Each pole of a four-pole main switch has two of these strips, which lead 40 A between a 16 mm² wire and the moving bridge; that makes 8,000 a year. Measured along the strip from the switch's axis, a silver tip 5 mm across is brazed on at 9 mm and is pushed toward the cover with 5 N, the cover's wall bears on the strip from 20.7 mm, and at 27 mm an M4 screw presses on its front while a steel cage, 7.6 mm wide inside, draws the wire up against its back. The switch's base holds it in a pole 13 mm wide, whose outer face lies at 34 mm and is open there for the wire, 7.4 mm wide.

A section of 6 × 2 mm carries 40 / 12 = 3.3 A/mm², and 6 mm also passes through the cage. The strip has no hole or thread to narrow it, because the cage holds the screw's thread. So it is a flat blank, stamped from copper at 8,000 a year and silver plated.

At the outer end the wire's mouth is wider than the strip, which would have nothing to rest on. A head 9 mm wide spans the mouth and bears on 0.8 mm at each side. It ends at 32.8 mm, 1.2 mm inside the switch's face.

The inner end lies at 6 mm, 0.5 mm beyond the tip's edge. From there to the cover's wall the strip is free to bend forward: 5 N × (20.7 − 9) mm = 59 N mm, and 59 / (6 × 2² / 6) = 15 MPa. Copper bears that without a support behind the tip.

The model, in CadQuery:

```python
"""Fixed contact."""

import cadquery as cq

iso_h = 68
contact_w = 6
contact_t = 2
contact_y = 9
contact_head = (9, 1.7)
tip_d = 5

contact_end = iso_h / 2 - 1.2
neck = contact_end - contact_head[1]
bottom = contact_y - tip_d / 2 - 0.5

shank = cq.Workplane("XY", origin=(0, bottom, 0)).box(
    contact_w, neck - bottom, contact_t, centered=(True, False, False)
)

# Its head rests on both sides of the wire's mouth.
head = cq.Workplane("XY", origin=(0, neck, 0)).box(
    contact_head[0], contact_head[1], contact_t, centered=(True, False, False)
)

neck_corners = cq.selectors.BoxSelector(
    (-contact_w / 2 - 0.1, neck - 0.1, 0),
    (contact_w / 2 + 0.1, neck + 0.1, contact_t),
)

result = (
    shank.union(head)
    .edges("|Z").edges(neck_corners).fillet(0.3)
    .edges("|Z").edges("<X or >X").fillet(0.6)
    .edges("|Z").edges("<Y").fillet(1)
)
```
